The finger that clamps slides on a microscope swings about a vertical pivot, with a small coil spring round it. Design one piece that is the pivot, keeps the finger down and covers the spring. Measure from the pivot's axis and the holder's top face.

- Holder: stainless sheet, 1.5 mm, with a 2.2 mm hole on the axis, countersunk from below for an M2 x 5 screw.
- Finger: 1.2 mm thick, bore 5.15 mm. It must swing 28° freely, but not lift off.
- Spring: 6.0 mm inside at its tightest. Its coil ends 5.0 mm up, its upper leg climbs on to 5.2 mm, and its legs reach 6.0 mm from the axis.
- Two 1.5 mm pins stand 5.9 mm from the axis; the taller ends 5.05 mm up.
- A thumb pushes the finger with up to 3 N.
- It is in plain sight, touched daily and wiped with 70% ethanol.
- 20,000 a year, at 5 to 40 °C.

Pivot, retainer and lid become one zinc die-casting, since all three are round the same axis and 20,000 a year pays for the die. It is chromed for hands and ethanol.

The central post is 5 mm at its foot and stands on the holder, so tightening the screw never pinches the finger. It widens to 5.12 mm at the top, which is draft for the die; the spring still clears it.

The skirt's rim stops 1.5 mm above the holder. Over a 1.2 mm finger that leaves 0.3 mm: free to turn, unable to climb off the post.

The skirt is 13.8 mm inside at the top, just outside the pins, which reach 6.63 mm from the axis. Its ceiling at 5.3 mm clears the taller pin by 0.25 mm and the spring's upper leg by 0.1 mm. Skirt and top are about 1.1 and 1.2 mm thick.

The M2 thread is tapped 4.2 mm into the post from below. The screw reaches 3.5 mm of it, and the visible top stays unbroken.

The model, in build123d:

```python
"""Finger cap."""

from build123d import *

CAP_HIGH = 6.5
ADD = Mode.ADD
CUT = Mode.SUBTRACT
UP = (0, 0, 1)
COARSE_PITCH = {1.6: 0.35, 2: 0.4, 2.5: 0.45, 3: 0.5, 4: 0.7, 5: 0.8}


def outline(corners):
    """A sketch through corners (u, v) or (u, v, radius)."""
    clockwise = sum((b[0] - a[0]) * (b[1] + a[1]) for a, b in zip(corners, [*corners[1:], corners[0]])) > 0
    with BuildSketch() as sketch:
        Polygon(*[c[:2] for c in corners[::-1 if clockwise else 1]], align=None)
        for u, v, *r in corners:
            if r and r[0]:
                fillet(sketch.vertices().sort_by_distance((u, v, 0))[0], r[0])
    return sketch.face()


def section(profile, on):
    """Corners (diameter, z) or (diameter, z, radius), as a sketch beside the plane's normal."""
    return on.location * Plane.XZ.location * outline([(d / 2, *rest) for d, *rest in profile])


def turned(*profile, on=Plane.XY, mode=ADD):
    revolve(section(profile, on), Axis(on.origin, on.z_dir), mode=mode)


def hole(d, at, along, depth, **more):
    return {"at": [round(v, 3) for v in Vector(at)], "along": list(Vector(along)), "d": d, "depth": depth, **more}


def tapped(m, at, along, depth):
    return hole(round(m - COARSE_PITCH[m], 2), at, along, round(depth + 2 * COARSE_PITCH[m] + 0.3 * m, 1), tap=m, tap_depth=depth)


def drill(holes):
    """Cuts holes; depth runs to the drill's point."""
    tools = []
    for h in holes:
        d, depth = h.get("ream", h["d"]), h["depth"]
        mouth, sink = h.get("tap", d), h.get("countersink")
        top = [(sink, -1), (sink, 0), (mouth, (sink - mouth) / 2)] if sink else [(mouth, -1)]
        thread = [(mouth, h["tap_depth"]), (d, h["tap_depth"])] if "tap" in h else []
        profile = [(0, -1), *top, *thread, (d, depth - (0 if "flat" in h else 0.3 * d)), (0, depth)]
        tools.append(Solid.revolve(section(profile, Plane(h["at"], z_dir=h["along"])), 360, Axis(h["at"], h["along"])))
    add(tools, mode=CUT)


CAP_HOLES = [tapped(2, (0, 0, 0), UP, 4.2)]


def cap_casting():
    with BuildPart() as cap:  # its post is the finger's pivot
        turned((0, 0), (5, 0), (5.12, 5.3), (13.8, 5.3), (14.1, 1.5), (16.3, 1.5), (16, 5.6), (14, CAP_HIGH), (0, CAP_HIGH))
    return cap.part


with BuildPart() as cap:
    add(cap_casting())
    drill(CAP_HOLES)

result = cap.part
```
